This is the last idler before a servo's output wheel. It runs free on a fixed Ø1.5 steel pin and rests on the end of another gear, whose Ø4.4 top face is the datum for heights (mm).
- Driven by a 10-tooth pinion: module 0.45, 25°, shift +0.2, 9.0 from the pin, teeth from −0.4 to 3.1. Reduction 30:10; this gear gives 0.035 of backlash.
- Drives the 26-tooth output wheel: module 0.6, 25°, shift −0.2, 10.8 away on the opposite side, from 3.3 to 7.7. Reduction 26:10; this gear gives 0.015 of backlash.
- A turning wheel lies below at −0.4, a fixed boss above at 7.9; leave 0.2 of float.
- 44 N on the output teeth at stall, reversing; 430 rpm, up to 45 °C, greased.
- 20,000 a year.

With 44 N on ten small teeth, this gear has the most heavily loaded pinion in the train. Spread over the full 4.4 mm face at module 0.6, and with a form factor of 0.44, that is 38 MPa at the root. Glass-filled polyamide takes it with a margin for heat; the notch at the root remains to be tested.

The pinion runs up to 7.7, level with the top of the output wheel, and leaves 0.2 to the boss. The driven wheel is 2.9 mm wide and stops 0.4 below the output wheel.

Another wheel turns just 0.4 mm underneath, so a gate's stub on a flat underside would risk touching it. The web is therefore recessed by 1.1 in a ring, and the gate sits there. Inside the ring a 4.6 mm hub stays at full height and runs on the gear below. The reamed 1.53 bore passes through all 7.7 mm, which keeps the gear from tilting.

The model, in build123d:

```python
"""Third gear."""

from math import acos, copysign, cos, pi, radians, sin, tan
from build123d import *

LEAD_IN, FINE_LEAD_IN = 0.3, 0.15
STAGES = [(0.3, 12, 44), (0.3, 12, 48), (0.45, 10, 30), (0.6, 10, 26)]
TOOTH_FORMS = [(20, 0.35, 0.06), (20, 0.35, 0.05), (25, 0.2, 0.05), (25, 0.2, 0.08)]
PINION_THINNING = [0.03, 0.025, 0.015, 0.015]  # each pinion's share of the backlash; its wheel gives the rest
DEDENDUM = 1.25
THIRD_Z = 25.2
FACE_WIDTHS = [1.2, 2, 2.9, 4.4]
THIRD_TOP = 32.9
GEAR_BORE = 1.53
THIRD_HUB_D = 4.6
THIRD_RECESS_D = 9.6
THIRD_RECESS_DEPTH = 1.1
SIDES = (-1, 1)


def turned(*corners):
    """A solid of revolution about z from the corners (radius, z) of its section."""
    with BuildPart() as solid:
        with BuildSketch(Plane.XZ):
            with BuildLine():
                Polyline(*corners, close=True)
            make_face()
        revolve(axis=Axis.Z)
    return solid.part


def cored_hole(d, mouth, floor, lead_in=LEAD_IN, slope=0.0):
    """A hole with a lead-in at its mouth; it has the diameter d at its floor."""
    r = d / 2 + abs(floor - mouth) * slope
    return turned((0, mouth), (r + lead_in, mouth), (r, mouth + copysign(lead_in, floor - mouth)), (d / 2, floor), (0, floor))


def polar(r, angle):
    return r * cos(angle), r * sin(angle)


def gear_outline(module, teeth, pressure_angle, shift, thinning, first_tooth, dedendum=DEDENDUM):
    """Involute teeth, each flank in two arcs, with round roots; the first one points at the angle first_tooth."""
    pressure = radians(pressure_angle)
    pitch = module * teeth / 2
    base, tip, root = pitch * cos(pressure), pitch + module * (1 + shift), pitch - module * (dedendum - shift)
    foot = max(base, root + module / 4)
    lower, upper = ([foot + (tip - foot) * part for part in parts] for parts in ((0, 0.1, 0.3), (0.3, 0.6, 1)))

    def half(r):
        roll = acos(base / r)
        return (pi / 2 + 2 * shift * tan(pressure) - thinning / module) / teeth + tan(pressure) - pressure - tan(roll) + roll

    step = 2 * pi / teeth
    with BuildSketch() as outline:
        with BuildLine():
            for a in (radians(first_tooth) + k * step for k in range(teeth)):
                for side in SIDES:
                    for radii in (lower, upper):
                        ThreePointArc(*[polar(r, a + side * half(r)) for r in radii])
                ThreePointArc(*[polar(tip, a + k * half(tip)) for k in (-1, 0, 1)])
                ThreePointArc(polar(foot, a + half(foot)), polar(root, a + step / 2), polar(foot, a + step - half(foot)))
        make_face()
    return outline.sketch


def pinion_outline(stage, toward, dedendum=DEDENDUM):
    """The pinion of a stage, a tooth toward its wheel."""
    module, teeth, _ = STAGES[stage]
    pressure_angle, shift, _ = TOOTH_FORMS[stage]
    return gear_outline(module, teeth, pressure_angle, shift, PINION_THINNING[stage], toward, dedendum)


def wheel_outline(stage, toward):
    """The wheel of a stage, a gap toward its pinion."""
    module, _, teeth = STAGES[stage]
    pressure_angle, shift, backlash = TOOTH_FORMS[stage]
    return gear_outline(module, teeth, pressure_angle, -shift, backlash - PINION_THINNING[stage], toward + 180 / teeth)


bore = GEAR_BORE

# Upper gear on the centre pin; its web is recessed round the hub, which runs on the first gear
with BuildPart() as gear:
    extrude(wheel_outline(2, -90), amount=FACE_WIDTHS[2])
    extrude(pinion_outline(3, 90), amount=THIRD_TOP - THIRD_Z)
    with BuildSketch():
        Circle(THIRD_RECESS_D / 2)
        Circle(THIRD_HUB_D / 2, mode=Mode.SUBTRACT)
    extrude(amount=THIRD_RECESS_DEPTH, mode=Mode.SUBTRACT)
    add(cored_hole(bore, 0, THIRD_TOP - THIRD_Z, FINE_LEAD_IN), mode=Mode.SUBTRACT)

result = gear.part
```
